The operator's touch computer on a therapy machine stands off a sheet-metal wall, and this part encloses the space between them. From the centre of a 100 × 100 mm pattern of M4 screws, which pass from behind the wall into the computer's back, the computer's front frame measures 408 × 308 mm with its rear face 82.5 mm from the wall; each side has two M3 threads 143 mm above and below centre and 66 mm from the wall, where the computer is 405 mm wide, and the cable enters through the wall at 150 mm to the left and 90 below. Up to 60 mm from the wall the computer is only 380 × 280 mm. The computer weighs 5.3 kg, gives off up to 45 W and is pressed by hand; the clinic wipes it down, and 30 are built a year.

Four straight walls and a floor make a tray, so one sheet of 1.52 mm DC01 is laser cut, its four flanges are bent, and it is powder coated white. The corners stay open and need no weld.

The outside is 409 × 308 mm, 1 mm wider than the computer's frame, and the walls are 82 mm high. They stop 0.5 mm short of the frame, so the M4 screws draw the computer against the floor and not against the rim. Inside, the side walls are 406 mm apart. At the frame's own 408 mm they would be 405 mm apart, just the computer's width, which leaves no room for the powder, some 0.1 mm on each wall, or for the spread of the bends. The extra 1 mm leaves about 0.8 mm for the bends, and the M3 screws draw the side walls against the computer.

The floor has the four M4 holes and a 50 mm cable opening, large enough for the plug.

To let 45 W out, each side wall has 29 slots of 34 × 4 mm, one above the other, about 3,800 mm² a side. Slots 4 mm wide keep fingers out. Two 3.8 mm holes per side take the M3 screws with some play.

CAD program (build123d, mm):

```python
"""Screen housing."""

import math
from build123d import *

def grid(xs, ys):
    return [(x, y) for x in xs for y in ys]


def both(size):
    return -size, size


SHEET = 1.52
SIDES = (-1, 1)
CLEAR = {3: 3.4, 4: 4.5, 5: 5.5, 6: 6.6, 8: 9, 10: 11, 12: 13.5}
SCREEN = (409, 308)  # outside; 1 wider than the computer's frame, for the powder and the spread of the bends
SCREEN_DEPTH = 82
SCREEN_SCREW_Y, SCREEN_SCREW_Z = 143, 66
VESA, SCREEN_PORT = grid(both(50), both(50)), (-150, -90, 50)  # VESA 100
X = Vector(1, 0, 0)
Z = Vector(0, 0, 1)
CUT = Mode.SUBTRACT


def path(points, shift=0.0, closed=True):
    """Lines and arcs through corners (x, y, radius), moved to their left by shift."""
    count, spans = len(points), []
    for k, (x, y, *radius) in enumerate(points):
        here = Vector(x, y)
        before = (here - Vector(*points[k - 1][:2])).normalized()
        after = (Vector(*points[(k + 1) % count][:2]) - here).normalized()
        if not closed and k in (0, count - 1):
            before = after = after if k == 0 else before
        turn = math.atan2(before.cross(after).Z, before.dot(after))
        left = Z.cross(before + after).normalized()
        here += left * (shift / math.cos(turn / 2))
        r = radius[0] - shift * math.copysign(1, turn) if radius else 0
        reach = r * math.tan(abs(turn) / 2)
        spans.append((here - before * reach, here + left * math.copysign(r / math.cos(turn / 2) - r, turn), here + after * reach))
    edges = []
    for k, (start, middle, end) in enumerate(spans):
        if (end - start).length > 1e-6:
            edges.append(Edge.make_three_point_arc(start, middle, end))
        onward = spans[(k + 1) % count][0]
        if (closed or k < count - 1) and (onward - end).length > 1e-6:
            edges.append(Edge.make_line(end, onward))
    return edges


def outline(points, inset=0.0):
    """A sketch through corners (x, y, radius), listed anticlockwise."""
    return Face(Wire(path(points, inset)))


def oblong(x0, x1, y0, y1, *radius):
    return outline([(x0, y0, *radius), (x1, y0, *radius), (x1, y1, *radius), (x0, y1, *radius)])


def ribbon(points, thickness, shift=0.0):
    """The edge view of a strip that is bent along its middle line."""
    sides = [path(points, shift + s * thickness / 2, closed=False) for s in SIDES]
    ends = [Edge.make_line(sides[0][0] @ 0, sides[1][0] @ 0), Edge.make_line(sides[0][-1] @ 1, sides[1][-1] @ 1)]
    return Face(Wire(sides[0] + sides[1] + ends))


def pad(sketch, z0, z1, mode=Mode.ADD, on=Plane.XY):
    extrude(on.offset(z0) * sketch, amount=z1 - z0, dir=on.z_dir, mode=mode)


def block(x0, x1, y0, y1, z0, z1, mode=Mode.ADD):
    with Locations(((x0 + x1) / 2, (y0 + y1) / 2, (z0 + z1) / 2)):
        Box(abs(x1 - x0), abs(y1 - y0), abs(z1 - z0), mode=mode)


def bosses(d, points, along, length, mode=Mode.ADD):
    with Locations(*[Plane(p, z_dir=along) for p in points]):
        Cylinder(d / 2, length, align=(Align.CENTER, Align.CENTER, Align.MIN), mode=mode)


def holes(d, points, along, depth):
    bosses(d, points, along, depth, CUT)


def flange(a, b, t, height, radius):
    """A flange bent up from the edge a to b of a sheet that lies on z = 0, to the left of that edge."""
    along = Vector(b) - Vector(a)
    across = Plane(Vector(a), x_dir=along.cross(Z), z_dir=-along)
    pad(ribbon([(-t, t / 2), (radius + t / 2, t / 2, radius + t / 2), (radius + t / 2, height)], t), -along.length, 0, on=across)


def tray(length, width, height, t):
    """A sheet on z = 0 with four flanges; length and width are outside sizes."""
    x, y = length / 2 - 2 * t, width / 2 - 2 * t
    block(-x, x, -y, y, 0, t)
    for a, b in (((t - x, -y), (x - t, -y)), ((x, t - y), (x, y - t)), ((x - t, y), (t - x, y)), ((-x, y - t), (-x, t - y))):
        flange(a, b, t, height, t)


def slots(points, length, width, along, depth, x_dir=X):
    with Locations(*[Plane(p, x_dir=x_dir, z_dir=along) for p in points]):
        add(Solid.extrude(oblong(*both(length / 2), *both(width / 2), width / 2), Z * depth), mode=CUT)


with BuildPart() as housing:
    tray(*SCREEN, SCREEN_DEPTH, SHEET)
    holes(CLEAR[4], VESA, Z, SHEET)
    holes(SCREEN_PORT[2], [SCREEN_PORT[:2]], Z, SHEET)
    slots([(-SCREEN[0] / 2, y, 32) for y in range(-140, 141, 10)], 34, 4, X, SCREEN[0], Z)
    holes(CLEAR[3] + 0.4, [(-SCREEN[0] / 2, y, SCREEN_SCREW_Z) for y in both(SCREEN_SCREW_Y)], X, SCREEN[0])

result = housing.part
```
